A compressed-air valve has a 2.5 mm stem that slides 8 mm through a rubber O-ring, 2.5 mm bore and 1.5 mm cord. The ring sits in a 5 mm H7 bore, 5.2 mm deep from the valve's outer face, with a 2.6 mm hole continuing for the stem. Design the piece that shuts the ring into this bore.

It may not stand out of the outer face, and it must leave the ring room to swell sideways when squeezed. Air at 5 bar pushes outward on it with up to 10 N. The stem mustn't rub on it. It is fitted once, with a small hand press, and never taken out. Dry air, indoor use; 30,000 a year.

With only 10 N to hold and no need to remove it, a plain press fit is enough and saves a thread. The bush is turned from C360 brass bar and nickel plated.

Its outside is 5.04 mm to js6, which in the H7 bore gives 0.024 to 0.044 mm of interference. A 0.3 mm taper at the inner end starts it straight. It is 3 mm long and sits flush with the outer face, leaving 2.2 mm for the 1.5 mm cord, enough for the ring to spread.

The hole is 2.7 mm. Pressing closes it by a few hundredths at most, so it stays clear of the 2.5 mm stem, while the gap of about 0.1 mm on each side is too narrow for the ring to be pushed through.

The model, in CadQuery:

```python
"""Stem bush."""

import cadquery as cq

PRESS = 0.04  # interference of press fits
GLAND_D = 5
BUSH_LENGTH, BUSH_HOLE = 3, 2.7  # the hole closes a little when the bush is pressed in

result = (
    cq.Workplane("XY")
    .circle((GLAND_D + PRESS) / 2)
    .extrude(BUSH_LENGTH)
    .faces(">Z")
    .chamfer(0.3)
    .cut(cq.Workplane("XY").circle(BUSH_HOLE / 2).extrude(BUSH_LENGTH))
)
```
